- Protects a 40 mm loudspeaker and serves as visible trim on the front corner of a pet robot.
- It sits in a round pocket 48.4 mm across. Datum: the pocket's floor, a ring with a 37 mm opening in the middle through which the speaker plays.
- Two M2 screws come through the floor from behind, 22 mm either side of the centre. They reach 3.3 mm past the datum and also hold the speaker and its housing, so this part must give them their thread.
- A dog's nose may push on it with 20 N; claws will scratch it.
- Sound must pass, but not a claw.
- 100 a year, for dry rooms.

Claws and two small threads speak for metal. I turn it from 6061, mill the holes and anodise it gold.

It is 48 mm across, with 0.2 mm of room all round. A 38 mm bore from behind leaves a 5 mm rim that stands on the pocket's floor and holds two M2 threads, 4.2 mm deep, for the 3.3 mm of screw.

The front is a shallow dome, 10.3 mm above the floor at its highest. Four rings hold 128 holes of 1.2 to 1.6 mm, too small for a claw. Together they open about 220 mm², a fifth of the bore.

A sunk eye and two 0.8 mm grooves finish the face. The inner groove leaves 1 mm of metal, the thinnest ring. A 20 N push at the centre bends it with about 6 x 20 / (4π x 1²) = 10 MPa.

The part in CadQuery (millimetres):

```python
"""Grille. A shallow dome with a ringed eye, four rings of holes and a twice grooved rim; the holes are round.

z points out of the robot; the pocket's floor is at z = -8.5."""

import cadquery as cq

GRILLE_R, GRILLE_BACK, GRILLE_BORE, GRILLE_CEILING, GRILLE_SCREW_R = 24, -8.5, 38, -2, 22
GRILLE_FACE = ((6, 1.8), (6.8, 1.2), (18, -0.5), (21, -1.6), (23.4, -1.6), (24, -2.2))
GRILLE_EYE, GRILLE_THREAD = (9.6, 0.5), 4.2  # diameter, depth; depth
GRILLE_GROOVES, GRILLE_GROOVE_W = ((18.2, -1), (21.4, -2.1)), 0.8  # radius, floor
GRILLE_RINGS = ((8.2, 24, 1.2), (11, 24, 1.5), (13.7, 36, 1.5), (16.4, 44, 1.6))  # radius, holes, diameter


def posts(d, r, count, z0, z1, start=0):
    """Upright posts, evenly spaced on a circle about z."""
    return (cq.Workplane("XY", origin=(0, 0, z0))
            .polarArray(r, start, 360, count).circle(d / 2).extrude(z1 - z0))


part = (
    cq.Workplane("XZ")
    .polyline([(0, GRILLE_FACE[0][1]), *GRILLE_FACE, (GRILLE_R, GRILLE_BACK + 0.4), (GRILLE_R - 0.4, GRILLE_BACK),
               (GRILLE_BORE / 2, GRILLE_BACK), (GRILLE_BORE / 2, GRILLE_CEILING), (0, GRILLE_CEILING)])
    .close()
    .revolve(360, (0, 0), (0, 1))
)
eye_floor = GRILLE_FACE[0][1] - GRILLE_EYE[1]
part = part.cut(cq.Workplane("XY", origin=(0, 0, eye_floor)).circle(GRILLE_EYE[0] / 2).extrude(3 - eye_floor))
for r, floor in GRILLE_GROOVES:
    inner, outer = r - GRILLE_GROOVE_W / 2, r + GRILLE_GROOVE_W / 2
    part = part.cut(cq.Workplane("XY", origin=(0, 0, floor)).circle(outer).circle(inner).extrude(-floor))
for r, count, d in GRILLE_RINGS:
    part = part.cut(posts(d, r, count, GRILLE_CEILING, 3))
part = part.cut(posts(2, GRILLE_SCREW_R, 2, GRILLE_BACK, GRILLE_BACK + GRILLE_THREAD, start=90))
part = part.cut(posts(1.6, GRILLE_SCREW_R, 2, GRILLE_BACK, GRILLE_BACK + GRILLE_THREAD + 0.8, start=90))

result = part
```
